A mower's battery has seven 18650 cells in series. At each end of the chain a lead has to be joined to the last cell, once to a plus pole and once to a minus pole. Design one piece that serves both; at two per battery that makes 60,000 a year.

The cell is 18.4 mm across, and its raised plus pole 6.6 mm. Its can is nickel-plated steel and must not be soldered directly, because heat harms the cell. The lead is 1.5 mm thick over its insulation and arrives at the middle of the cell's end. Ribs of the case stand 0.4 mm off the cell's end and leave a slot 5 mm high open across the middle. The current peaks at 7 A.

Spot welding heats the cell for only a moment, so the lead is soldered to the loose tab first, and the tab is then welded on. Soldered in place, the tab would pass the iron's heat through 0.3 mm of steel into the cell. A flat strip, 12 x 8 mm, suits both poles: it covers the 6.6 mm plus pole, stays well inside the can's edge, and leaves length beside the welds for the solder.

It is 0.3 mm thick and so fits behind the case's ribs, which then keep it from peeling off. The lead leaves through the slot between them.

Steel conducts worse than pure nickel, but it is far cheaper and welds easily. At 7 A the section of 0.3 x 8 = 2.4 mm² carries 2.9 A/mm², and over so short a way the loss is about 0.02 W. Nickel plating keeps off rust and takes the solder. The corners are rounded by 1 mm so that they don't cut into insulation. One stroke of a blanking die makes the piece.

The model, in OpenSCAD:

```openscad
// Cell tab.

$fn = 96;

STRIP_T = 0.3;
CELL_TAB = [12, 8];
CELL_TAB_R = 1;

module oblong(size, radius) {
    offset(r = radius)
        square([size.x - 2 * radius, size.y - 2 * radius], center = true);
}

linear_extrude(height = STRIP_T)
    oblong(CELL_TAB, CELL_TAB_R);
```
